Two of these hold a rack of six earring bars on the back of a cabinet door. The bars are 312 mm long, 20 high and 4 thick, at 52 mm pitch, and fingers need 25 mm behind them; their front faces may stand at most 32 mm off the door. Each upright stands on a 15 mm thick wooden stile, in the free strip from 138 to 168 mm from the door's centre line, and shares 20 N of earrings and handling. Production takes 40,000 a year.

Finger room plus bar thickness sets the depth: 25 + 4 = 29 mm, within the 32 allowed. Each bar lies flush in a notch 4 mm deep and 20.2 long, which locates it while the glue dries and carries its weight on wood.

The piece is oak, 300 mm long with the grain, and 18 wide. Placed at the inner edge of the free strip, it ends flush with the bars. About 10 mm of wood remains beyond the last notches.

Two countersunk holes, 208 mm apart, lie midway between bars, so the screws can be driven with the rack already glued. Screws 3 x 40 then enter the stile by 11 mm and don't break through. It is sawn, routed for the notches and drilled in a jig.

The model, in CadQuery:

```python
"""Upright, drawn lying flat: its height along X, the notched front on z = 0, the face on the door at z = -29."""

import cadquery as cq

FIT = 0.2  # play in housings and slots
CLEAR_D = 3.2
HEAD_D = 6
UPRIGHT_L = 300
UPRIGHT_W = 18
UPRIGHT_T = 29
BARS, BAR_PITCH, BAR_H, BAR_T = 6, 52, 20, 4
UPRIGHT_PITCH = (BARS - 2) * BAR_PITCH
BAR_SPOTS = [(k - (BARS - 1) / 2) * BAR_PITCH for k in range(BARS)]

result = (
    cq.Workplane("XY")
    .rect(UPRIGHT_L, UPRIGHT_W)
    .extrude(-UPRIGHT_T)
    .pushPoints([(x, 0) for x in BAR_SPOTS])
    .rect(BAR_H + FIT, UPRIGHT_W)
    .cutBlind(-BAR_T)
    .pushPoints([(-UPRIGHT_PITCH / 2, 0), (UPRIGHT_PITCH / 2, 0)])
    .cskHole(CLEAR_D, HEAD_D, 90)
)
```
